- In a robot's wrist joint, this part holds the motor shaft's front bearing and keeps gear grease out of the motor.
- Datum: the shoulder in the housing's 70 mm H6 bore. Distances run forward from it.
- The gear's fixed rim bears on the part at 4 mm, between 54 and 70 mm diameter. Eight M3 screws on a 64 mm circle pass through gear and part into the housing.
- Bearing 17 x 26 x 5, rear face level with the shoulder.
- Shaft seal 17 x 25 x 3, in front of the bearing.
- Room ahead of the rim: the gear's cup, 34 mm inside, free up to the wave generator at 14.5 mm.
- Load: 60 N of bearing preload forward, plus up to 40 N of gear thrust.
- The shaft must run true to the gear within 0.025 mm.
- 600 a year.

Running true to 0.025 mm is the hard demand, so the rim that pilots in the housing and the bearing's seat are turned in the same chucking. The rim is 69.98 mm across, a close sliding fit in the H6 bore. Aluminium 6061 is enough, since the rim is clamped flat between gear and housing.

The rim fills the 4 mm gap. A hub 31 mm across runs forward from it to 10.5 mm, clear of the gear's cup by 1.5 mm all round and of the wave generator by 4 mm. The 26 mm bearing seat opens to the rear and the 25 mm seal seat to the front. Between them stays a ledge 2.5 mm thick with a 22 mm bore; it takes the 100 N of thrust and stops both parts.

Eight 3.4 mm clearance holes are drilled on the mill. They don't locate anything, because the rim does.

CAD program (CadQuery, mm):

```python
"""Small bearing plate. The housing's shoulder, from which the brief measures, lies at z = 30.5; forward is -z."""

import cadquery as cq

gear_r, race, hat = 35, (11, 24), 2.5  # size 14 gear
bolt, bolts, gear_pcd = 3, 8, 64
shoulder = 30.5
bearing = (17, 26, 5)
plate_seal, plate_hub = (17, 25, 3), (15.5, 20)
M8_HOLE = 9
CLEAR = {2: 2.2, 3: 3.4, 4: 4.5, 5: 5.5, 6: 6.6, 8: M8_HOLE}


def bearing_plate_section():
    """Its rim is g5 in the gear's H6 seat, and centres the wave generator within 0.025."""
    (hub, nose), rim, face = plate_hub, gear_r - 0.01, race[1] + hat
    seal, seat, floor = plate_seal[1] / 2, bearing[1] / 2, shoulder - bearing[2]
    outer = [(hub - 0.5, nose), (hub, nose + 0.5), (hub, face), (rim, face), (rim, shoulder - 0.5), (rim - 0.5, shoulder)]
    inner = [(seal + 0.3, nose), (seal, nose + 0.6), (seal, nose + plate_seal[2]), (seat - 2, nose + plate_seal[2]), (seat - 2, floor), (seat, floor),
             (seat, shoulder - 0.5), (seat + 0.5, shoulder)]
    return outer, inner


outer, inner = bearing_plate_section()
plate = (
    cq.Workplane("XZ")
    .polyline(outer + inner[::-1])
    .close()
    .revolve(360, (0, 0, 0), (0, 1, 0))
    .faces(">Z")
    .workplane(origin=(0, 0, shoulder))
    .polarArray(gear_pcd / 2, 180 / bolts, 360, bolts)
    .hole(CLEAR[bolt])
)

result = plate
```
